A robot forearm ends in a hollow tower that houses the wrist's drive board. We need its removable lid, so that a technician can reach the plugs with a screwdriver. Ten a year.

Heights are from the forearm's underside, lengths from the wrist's axis. The tower's wall is 2.5 mm thick. Its outline is 66 mm wide with round ends of 33 mm radius, one centred on the axis and one 48.6 mm behind it. The rear leans forward by 1.5 mm per 10 mm of height. The open edge lies at 159.4 mm. From 18 mm behind the axis it falls forward at 9°. One flank has two 3.2 mm holes at 151.4 mm, 28 and 6 mm behind the axis.

Wires arch up to 159 mm inside. Drips must not run in at the joint. The lid will be seen, so it should carry on the tower's lines.

The lid continues a leaning, round-ended tower with a sloping top. Nylon powder printing makes that shape without tooling, in the same white nylon as the tower.

The top lies at 176 mm and falls forward at 9° like the edge below. With a 2.5 mm wall, the level part leaves about 14 mm above the wires.

A skirt reaches 14 mm down inside the tower, with 0.35 mm of play at the flanks and the nose. It centres the lid and laps the joint, but only from inside. The lowest groove leaves a 0.7 mm ledge on the tower's edge that catches drips, and through a bare joint the water would creep in and run down the skirt into the tower. So the joint has a silicone seal. The rim covers 1.8 mm of the tower's edge. Its outer 1 mm is cut back by 0.5 mm to make room for the seal, and the rest stands on the edge. With the whole rim cut back, only the screws would hold the lid's height. Their 0.15 mm of play each way, in holes 22 mm apart, would let the rear rise by up to 0.9 mm, and a 1 mm bead wouldn't fill a gap of 1.4 mm.

The seal is a 1 mm bead, laid on the tower's edge just inside the ledge. It sets against the greased lid and so lets it come off again; the grease is renewed each time. The bead's section of 0.79 mm² more than fills the 0.5 mm² under the rim, and what squeezes out is wiped off the ledge. The silicone must be neutral-curing, as the acid from other kinds corrodes the drive board.

Both screws enter through the tower's flank. Behind its holes the skirt has two bosses, 7 mm across, with 2.3 mm pilot holes for 2.9 mm tapping screws. The top stays free of holes.

Three grooves, 1.6 mm wide and 0.7 mm deep, run round the lid. The lowest ends at the joint, so a small step between the two pieces is hard to see.

The part in CadQuery (millimetres):

```python
"""Wrist cap. The wrist's axis stands at x = 200, forward is +x, and z = 0 is the forearm's underside."""

import math
import cadquery as cq

WALL = 2.5
FIT = 0.35
LINK = 200
FORE_R = 33
FORE_H = 176
FORE_TOWER = [(64, 63), (FORE_H + 1, 46)]
ROOF_KNEE, ROOF_SLOPE, GROOVES, GROOVE_W, GROOVE_DEEP = -18, 9, (5, 10, 15), 1.6, 0.7
SEAM_DROP, CAP_SKIRT = GROOVES[-1] + GROOVE_W, 14  # a tower's cap parts from it in the lowest groove
SEAL_W, SEAL_H = 1, 0.5  # room for a silicone seal under the rim's outer part; the rest stands on the tower's edge
TOWER_SCREWS_X, TOWER_SCREW_DROP = (LINK - 28, LINK - 6), 8  # on the flank at +y


def roof(drop=0):
    """All that lies under the top of the tower: level behind the knee, falling toward the nose."""
    z, knee = FORE_H - drop, LINK + ROOF_KNEE
    return (
        cq.Workplane("XZ")
        .polyline([
            (LINK - 300, -10),
            (knee + 80, -10),
            (knee + 80, z - 80 * math.tan(math.radians(ROOF_SLOPE))),
            (knee, z),
            (LINK - 300, z),
        ])
        .close()
        .extrude(60, both=True)
    )


def body(inset):
    """The leaning tower."""
    (z0, back0), (z1, back1) = FORE_TOWER
    d = 2 * (FORE_R - inset)
    return (
        cq.Workplane("XY", origin=(0, 0, z0))
        .moveTo(LINK - back0 / 2, 0)
        .slot2D(back0 + d, d)
        .workplane(offset=z1 - z0)
        .moveTo(LINK - back1 / 2, 0)
        .slot2D(back1 + d, d)
        .loft(ruled=True)
    )


def skirt(inset):
    back = FORE_TOWER[-1][1]
    d = 2 * (FORE_R - inset)
    return cq.Workplane("XY").moveTo(LINK - back / 2, 0).slot2D(back + d, d).extrude(FORE_H)


part = body(0).intersect(roof())
for drop in GROOVES:
    part = part.cut(roof(drop).cut(roof(drop + GROOVE_W)).cut(body(GROOVE_DEEP)))
part = part.cut(roof(SEAM_DROP))

# the seal's room
part = part.cut(roof(SEAM_DROP - SEAL_H).cut(body(GROOVE_DEEP + SEAL_W)))

part = part.union(skirt(WALL + FIT).intersect(roof(1)).cut(roof(SEAM_DROP + CAP_SKIRT)))
part = part.cut(skirt(2 * WALL + FIT).intersect(roof(WALL)))

screws = cq.Workplane("ZX", origin=(0, FORE_R - 11, 0)).pushPoints(
    [(FORE_H - SEAM_DROP - TOWER_SCREW_DROP, x) for x in TOWER_SCREWS_X]
)
part = part.union(screws.circle(7 / 2).extrude(11 - WALL - FIT - 1))
part = part.cut(screws.circle(2.3 / 2).extrude(11))

result = part
```
